- Closes the top of a suction fan's spiral housing and forms its air inlet
- Datum: fan axis at the housing's top rim; y toward the outlet, z up, mm
- Housing wall: inner radius 30.5 at 65°, growing evenly to 39 at 360°, about 1.7 thick; outlet about 55 wide where it is cut off, at y 51.8 on a slope
- Impeller: blade tops at z −0.7, 58 across, 14,000 rpm
- Inlet 27 across; a soft ring seal about 5 wide lies round it and presses with up to 1.5 N
- Bin above at z 5; leave 3 for the seal
- Floor of the bin's well between cover and bin, underside at z 3, with a hole 38.2 across round the seal
- Housing sockets, 4.9 across, bottom at z −10.4, for 2.2 mm screws from below: (−34.5, 17.5), (−24, −33.5), (39, −21), (41.5, 22)
- A 12 mm finger must not reach the blades
- 50,000 a year

The cover is a flat 2 mm plate in ABS, injection moulded. That uses the height available: 2 mm of plate plus 3 mm of seal fill the 5 mm up to the bin. Outside the seal, 1 mm stays free under the floor of the bin's well. The flat top also gives the seal an even face all round the inlet.

The screws come from below, so nothing stands up into the seal or the bin. Four posts, 4.6 mm at the tip, run down outside the spiral into the housing's sockets, which also centre the cover over the impeller. Lugs 7 mm wide tie the posts to the plate.

Six spokes 1.2 mm wide and a 6 mm disc guard the inlet. The largest round thing that passes is about 8 mm, so a 12 mm finger is stopped, though a small child's may not be. The spokes are kept thin because they take area from the air.

The outlet edge is cut on the housing's slope.

The part in CadQuery (millimetres):

```python
"""Fan cover. The housing's top rim, z 0 in the brief, is at z = 59 here."""

import math
import cadquery as cq

WALL = 2
DRAFT, LEAST_DRAFT = 0.7, 0.55
PILOT_S = 1.7
BOSS_S = 5
FAN_Z = 47.2
VOLUTE_Z = 49.2
VOLUTE_TOP = 59
EYE_D = 27
TONGUE_ANGLE, FORK_ANGLE, VOLUTE_R0, VOLUTE_R1, DUCT_HALF, DUCT_Y = 65, 125, 30.5, 39, 28, 56.5
FAN_BOSSES = [(-34.5, 17.5), (-24, -33.5), (39, -21), (41.5, 22)]


def lean(length, draft=DRAFT):
    return abs(length) * math.tan(math.radians(draft))


def polar(r, angle):
    return r * math.cos(math.radians(angle)), r * math.sin(math.radians(angle))


def post(x, y, root, tip, d, draft=DRAFT):
    """A boss or a cored hole along z: d at its tip, wider by the draft at its root."""
    return cq.Solid.makeCone(
        d / 2 + lean(tip - root, draft), d / 2, abs(tip - root), cq.Vector(x, y, root), cq.Vector(0, 0, tip - root)
    )


def pilot(x, y, mouth, floor, d):
    """A cored hole for a self-tapping screw: d where the thread grips."""
    return post(x, y, mouth + math.copysign(1, mouth - floor), floor, d - 2 * lean(abs(mouth - floor) - 2.5, LEAST_DRAFT), LEAST_DRAFT)


def spiral(off, first, last):
    """The volute's wall from one angle to another, off outside its inner face."""
    angles = [first + (last - first) * k / 12 for k in range(13)]
    return [polar(VOLUTE_R0 + off + (VOLUTE_R1 - VOLUTE_R0) * (a - TONGUE_ANGLE) / (360 - TONGUE_ANGLE), a) for a in angles]


def volute(z0, z1, off0, off1):
    """The volute with its flaring outlet, off outside the inner face."""
    wires = []
    for z, off in ((z0, off0), (z1, off1)):
        outline = (
            cq.Workplane("XY", origin=(0, 0, z))
            .spline(spiral(off, FORK_ANGLE + 2.1 * off, 360), parameters=list(range(13)))
            .lineTo(DUCT_HALF + off, DUCT_Y + 4)
            .lineTo(-DUCT_HALF - off, DUCT_Y + 4)
            .close()
        )
        wires.append(outline.val())
    return cq.Solid.makeLoft(wires, True)


# the slope on which the housing's outlet is cut
DUCT_MOUTH = cq.Plane(origin=(0, DUCT_Y, FAN_Z), xDir=(1, 0, 0), normal=(0, 1, 0.4))

top = VOLUTE_TOP + WALL
cover = cq.Workplane(obj=volute(VOLUTE_TOP, top, 1.8, 1.7))
for x, y in FAN_BOSSES:
    arm = (
        cq.Workplane("XY", origin=(0, 0, VOLUTE_TOP))
        .center(x / 2, y / 2)
        .slot2D(math.hypot(x, y) + 7, 7, math.degrees(math.atan2(y, x)))
        .extrude(WALL)
    )
    cover = cover.union(arm)
cover = cover.cut(cq.Workplane(DUCT_MOUTH).rect(200, 200).extrude(50))

for x, y in FAN_BOSSES:
    cover = cover.union(cq.Workplane(obj=post(x, y, VOLUTE_TOP + 0.5, VOLUTE_Z - 0.6, BOSS_S - 0.4)))

# the eye, with a guard against fingers
eye = (
    cq.Sketch()
    .circle(EYE_D / 2)
    .circle(3, mode="s")
    .parray(EYE_D / 4, 0, 360, 6)
    .rect(EYE_D / 2 + 1, 1.2, mode="s")
    .reset()
)
cover = cover.cut(cq.Workplane("XY", origin=(0, 0, VOLUTE_TOP)).placeSketch(eye).extrude(WALL))

for x, y in FAN_BOSSES:
    cover = cover.cut(cq.Workplane(obj=pilot(x, y, VOLUTE_Z - 0.6, VOLUTE_TOP, PILOT_S)))

result = cover
```
